We need a cover for a twelve-tube centrifuge rotor that turns at 15,000 rpm. Users should see the tubes through it, and it must seat centrally every time.

Heights are from the top of the rotor's rim, which is 91 mm across. Its inner face is 85.4 mm wide at the top and narrows by 15 degrees a side over 3 mm. Tube caps reach a radius of 38 mm and stay 2 mm below the rim.

A central stud is 12 mm thick up to 3 mm, with a 4 mm neck and a 5.5 mm ball centred at 10 mm. A rubber ring, 4 mm bore and 1.5 mm cord, snaps under the ball with its middle at 8.25 mm. A separate knob closes over the ring; its socket is 11.3 mm wide and 1.6 mm deep. Pull-off takes about 25 N.

It's washed with mild detergent. Yearly number: 3,000.

A clear cover that spins calls for a tough, transparent plastic, so it's moulded in polycarbonate. At a radius of 45 mm the edge runs at 0.045 x 1571 = 71 m/s, and 1,200 x 71² gives 6 MPa, about a tenth of what polycarbonate takes.

A conical spigot fits the rim's 15 degree cone and reaches 2.6 mm into it. The flange stays 0.6 mm above the rim, so the cone alone seats and centres the lid. The spigot's inner radius is over 40 mm, clear of the caps.

From the flange the cover rises to 7.5 mm in the middle, over the stud, with a wall of about 2 mm for even moulding. The centre hole is 6 mm, which passes the ball. The ring lies on the edge of that hole, so its middle comes to 7.5 + 0.75 = 8.25 mm. A low collar, 1.6 mm high, surrounds it with 0.4 mm of room and fits the knob's socket.

The model, in FreeCAD:

```python
"""Rotor lid."""

from math import radians, tan

import FreeCAD as App
import Part
from FreeCAD import Vector

RIM_R, RIM_Z, LID_CONE, LID_CONE_H, LID_GAP = 45.5, 112, 15, 3, 0.6  # the lid centres in a cone of the rim
HUB_Z = 80
HUB_H = 18
RIM_BORE = RIM_R - 3.6
LID_MOUTH = RIM_BORE + LID_CONE_H * tan(radians(LID_CONE))
NUT_Z = HUB_Z + HUB_H
BALL_Z = 24
ORING_Z = NUT_Z + BALL_Z - 1.75
ORING_CORD = 1.5


def turned(points, rounds=()):
    """A body of revolution about z from (r, z) corners; rounds: (corner's number, radius)."""
    corners = [Vector(x, 0, z) for x, z in points]
    profile = Part.Face(Part.makePolygon(corners + corners[:1]))
    body = profile.revolve(Vector(0, 0, 0), Vector(0, 0, 1), 360)
    for k, radius in rounds:
        x, z = points[k]
        edges = [e for e in body.Edges
                 if isinstance(e.Curve, Part.Circle)
                 and abs(e.Curve.Radius - x) < 1e-5
                 and abs(e.Curve.Center.z - z) < 1e-5]
        body = body.makeFillet(radius, edges)
    return body


LID_SEAT = ORING_Z - RIM_Z - ORING_CORD / 2

r, top, slope = RIM_R - 0.5, LID_SEAT, tan(radians(LID_CONE))
spigot = [(LID_MOUTH - 2.3, LID_GAP + 0.6), (LID_MOUTH - 2.2, -2.6), (LID_MOUTH - 2.6 * slope, -2.6), (LID_MOUTH + LID_GAP * slope, LID_GAP)]

result = turned([(3, top - 2), (8, top - 2), (30, 4), *spigot, (r, LID_GAP), (r, LID_GAP + 2), (30, 6), (8.2, top), (5.6, top), (5.55, top + 1.6), (3.95, top + 1.6), (3.9, top), (3, top)], [(8, 1.2)])
Part.show(result)
```
